Connect a gearmotor's shaft to a model-car wheel. Measure from the end face of the motor's boss, outward. The shaft is 6 mm across and 14 mm long; its outer 12 mm has a flat, 5.5 mm over the flat. The wheel has a hexagon pocket, 12.1 mm across flats and 6 mm deep, whose floor must sit at 20.5 mm. Behind that floor are 2.2 mm of plastic with a 4.2 mm hole, for an M4 × 8 screw from outside. The tyre's inner side is at 8.25 mm.

The motor stalls at 0.47 N m, in both directions and often reversing. The tyre's middle, at 21.5 mm, carries 24 N. The wheel must come off without disturbing the shaft joint. Two go in each car, so 4,000 a year.

Reversing torque punishes any play, so the bore is reamed to 6.02 mm for a slip fit and an M3 set screw presses on the shaft's flat. I start from 12 mm hexagon brass bar, C360, which brings the wheel's hexagon with it; the rest is turning and tapping.

The part is 19 mm long, so it starts 1.5 mm clear of the boss. The outer 7 mm stay hexagonal and fill the 6 mm pocket, so the end face bears on its floor. The rest is turned to 11.8 mm. There the wall round the bore is 2.9 mm, nearly six turns for the set screw. This sits 6 mm from the inner end, at 7.5 mm from the boss: over the flat.

The bore is 13.2 mm deep and the shaft enters 12.5 mm. An M4 thread runs in from the outer end. The wheel's screw goes in 5.8 mm and stops 0.7 mm short of the shaft.

The model, in build123d:

```python
"""Coupling. z = 0 is its inner end, 1.5 mm out from the end face of the motor's boss; z runs outward."""

import math
from build123d import *

M3 = 3
M4 = 4
SHAFT_D = 6
HEX_AF = 12
COUPLING_L, COUPLING_D, COUPLING_HEX, COUPLING_BORE_L, SET_SCREW_Z = 19, 11.8, 7, 13.2, 6
UP = (Align.CENTER, Align.CENTER, Align.MIN)

corner, neck = HEX_AF / math.sqrt(3), COUPLING_L - COUPLING_HEX
with BuildPart() as coupling:
    with BuildSketch(Plane.XZ):
        Polygon((SHAFT_D / 2 + 0.4, 0), (COUPLING_D / 2 - 0.5, 0), (COUPLING_D / 2, 0.5), (COUPLING_D / 2, neck), (corner + 0.1, neck + corner + 0.1 - COUPLING_D / 2),
                (corner + 0.1, COUPLING_L - 1.2), (corner - 1.1, COUPLING_L), (M4 / 2, COUPLING_L), (M4 / 2, COUPLING_BORE_L + 0.6),
                (SHAFT_D / 2 + 0.01, COUPLING_BORE_L), (SHAFT_D / 2 + 0.01, 0.4), align=None)  # slip fit on the 6 mm motor shaft
    revolve(axis=Axis.Z)
    with BuildSketch():
        RegularPolygon(HEX_AF / 2, 6, major_radius=False)
    extrude(amount=COUPLING_L, mode=Mode.INTERSECT)
    with Locations(Plane((0, 0, SET_SCREW_Z), z_dir=(0, 1, 0))):
        Cylinder(M3 / 2, HEX_AF, align=UP, mode=Mode.SUBTRACT)

result = coupling.part
```
